At the bow of a submersible the port side and deck end abruptly. A rim is to round them off into an open front. One a year; it floods, and sees sea water, sun and wave slap.

Measure forward from the joint with the side panels, up from their lower edge, and out from the centre line.
- Side: 883 out at the joint, narrowing 75 mm per metre. Deck: 1335 up. They meet in a round of 190.
- Side panels are 3.04 thick. The steel frame behind them goes on forward, with M8 threads 35 ahead of the joint at 50, 550 and 1050 up.
- A hatch trunk 508 across stands on the centre line, 132 aft of the joint.
- A bow hood begins 233 ahead, from 1050 up.
- A viewport 620 across looks out through the front, about 290 up.
- The pressure sphere behind it is 1500 across and bulges out through the front. Its middle is on the centre line, 82 aft of the joint and 530 up.
- The foot of a tower wall crosses over the rim, 3 above the deck, from 525 out at the joint to 330 out at 158 ahead.

The rim curves two ways where side, deck and front meet, which sheet metal won't do without a press tool. For one piece I vacuum form ASA over a simple tool; it stands sun and sea water.

The wall is 4.76 thick. The tool is about 600 x 1400 and 250 deep, so the sheet stretches to about twice its area, and has to start about 10 thick. Its inner face lies on the same frame as the side panels, so it stands 1.7 proud of them. Three holes 9 wide take the M8 screws.

The side's own taper lets the moulding leave the tool, and the top gets a slope of 0.022 for the same purpose. Forward, the skin turns in through a radius of 192 and is trimmed 5 short of the hood. That leaves the front open to about 730 each side of the centre line, far wider than the viewport, and the trimmed edge clears the pressure sphere by 40. On deck the rim stops 310 from the centre line, which clears the hatch trunk.

Three round holes would leave too little room for heat. ASA grows about 0.083 mm per metre and degree more than steel: 2.9 between the outer holes when the sun warms it by 35 degrees, where holes of 9 on M8 give 1. So the middle hole is an upright slot of 9 x 12 and the lowest one of 9 x 15; the top one is round. The rim is held down while its top screw is tightened, and the lower two are only nipped up, with thread lock, so that it can slide. Above the top screw the deck still rises 0.8, and as moulded it has only 0.6 under the tower wall at the joint. So its top is scraped flat there, by 0.5 at the joint and running out 23 ahead. That gives it 1.1 under the wall, and leaves the skin 4.3 thick at the joint.

CAD program (build123d, mm):

```python
"""Port bow rim. x runs forward, with the joint at x = 7032; z runs up, with the side panels' lower edge at z = 950; port is +y.
BOW is measured along the slanting side, and so comes out larger than the joint's x."""

from functools import cache
from build123d import *

SKIN = 3.04
PLATE_5 = 4.76
PLATE_13 = 12.7
CLEAR = {3: 3.4, 4: 4.5, 4.8: 5.5, 6: 6.6, 8: 9, 10: 11, 12: 13.5, 16: 17.5}
STARBOARD, PORT = SIDES = (-1, 1)
S1 = 1950
S2 = 3590
S3 = 4270
BOW = 7040
AFT_BEAM, WIDEST, TAPER, DECK, SHOULDER = 1040, 1090, 0.075, 2285, 190
SEAM = 3
BOW_Z = 950
BLISTER_Y = 1155
RIM_END, RIM_FRONT, RIM_INNER = 7100, 7260, 310
MOULD_T = PLATE_5
DRAFT = 0.022  # slope of the top, so that it leaves the tool
PROUD = MOULD_T - SKIN
RIM_SCREWS = [(BOW + 35, z) for z in (1000, 1500, 2000)]
RIM_SLOTS = (15, 12)  # lengths of the lowest and the middle hole, as ASA grows more than the steel frame
RIM_TOP = DECK + SEAM - 1.1  # the top is scraped flat to this, so that it can rise under the tower wall
BOW_FRAME = 7050
Z = Vector(0, 0, 1)
DOWN = (Align.CENTER, Align.CENTER, Align.MAX)
CUT, COMMON = Mode.SUBTRACT, Mode.INTERSECT


def between(line, x):
    """The height of a line at x."""
    a, b = next(((a, b) for a, b in zip(line, line[1:]) if x <= b[0]), line[-2:])
    return a[1] + (b[1] - a[1]) * (x - a[0]) / (b[0] - a[0])


def outline(*points, plane=Plane.XZ):
    with BuildSketch(plane) as sketch:
        Polygon(*points, align=None)
    return sketch.sketch


def holes(spots, diameter, depth, lead=0):
    """Holes that go down from each spot, begun a lead above it."""
    if spots:
        with Locations(*[spot * Pos(0, 0, lead) for spot in spots]):
            Cylinder(diameter / 2, depth + lead, align=DOWN, mode=CUT)


def slab(x0, x1, y0, y1, z0, z1):
    return Solid.make_box(x1 - x0, y1 - y0, z1 - z0, Plane((x0, y0, z0)))


def beam(x):
    """Half the beam over the side panels."""
    return between([(0, AFT_BEAM), (S2, AFT_BEAM), (S3, WIDEST), (S3 + 1000, WIDEST - 1000 * TAPER)], x)


BAYS = {"aft": S1, "mid": S2, "fore": S3}
NOSE_LINE = ((S2 + 4, BLISTER_Y), (S3 - 10, beam(S3 - 10) + 6 + SKIN))


def side_plane(bay, side=STARBOARD, depth=0):
    """The plane of the side panels' outer face, or one at a depth under it: its x runs forward along the panels, and its y is the height.
    The rim uses only "fore"; the other names are for panels farther aft."""
    (start, first), (end, last) = NOSE_LINE if bay == "nose" else [(x, beam(x)) for x in (BAYS[bay], BAYS[bay] + 100)]
    along = Vector(end - start, side * (last - first), 0).normalized()
    normal = along.cross(Z)
    return Plane(Vector(start, side * first, 0) - along * start + normal * (side * depth), x_dir=along, z_dir=normal)


def on_side(bay, side, spot, out=0):
    plane = side_plane(bay, side, -out)
    return Plane(plane.from_local_coords(spot), x_dir=plane.x_dir, z_dir=plane.z_dir * -side).location


def rounded(plan, side, radius):
    """All that lies within a radius of the block with this plan and side view."""
    with BuildPart() as block:
        extrude(outline(*plan, plane=Plane.XY), 2 * DECK, both=True)
        extrude(outline(*side), 2 * WIDEST, both=True, mode=COMMON)
        offset(amount=radius, kind=Kind.ARC)
    return block.part


def moulding(form, bounds):
    with BuildPart() as part:
        add(form(0) & bounds)
        add(form(MOULD_T), mode=CUT)
    return part.part


@cache
def rim_form(depth):
    plane = side_plane("fore", depth=SHOULDER)
    (x0, y0), (x1, y1) = ((p.X, p.Y) for p in (plane.from_local_coords((x, 0)) for x in (BOW - 200, RIM_END)))
    top = [(x, DECK - SHOULDER + DRAFT * (BOW_FRAME + PLATE_13 - x)) for x in (x1, x0)]
    return rounded([(x0, y0), (x1, y1), (x1, 0), (x0, 0)], [(x0, 700), (x1, 700), *top], SHOULDER + PROUD - depth)


RIM_BOX = (side_plane("fore").from_local_coords((BOW + SEAM / 2, 0)).X, RIM_FRONT, -2 * WIDEST, -RIM_INNER, BOW_Z, RIM_TOP)


@cache
def make_bow_rim():
    with BuildPart() as part:
        add(moulding(rim_form, slab(*RIM_BOX)))
        holes([on_side("fore", STARBOARD, spot, PROUD) for spot in RIM_SCREWS[2:]], CLEAR[8], MOULD_T + 1, 1)
        with BuildSketch(side_plane("fore", depth=-PROUD)):
            for spot, length in zip(RIM_SCREWS, RIM_SLOTS):
                with Locations(spot):
                    SlotOverall(length, CLEAR[8], rotation=90)
        extrude(amount=MOULD_T + 1, both=True, mode=CUT)
    return part.part


piece = make_bow_rim()

with BuildPart() as part:
    add(piece)
    mirror(about=Plane.XZ, mode=Mode.REPLACE)

result = part.part
```
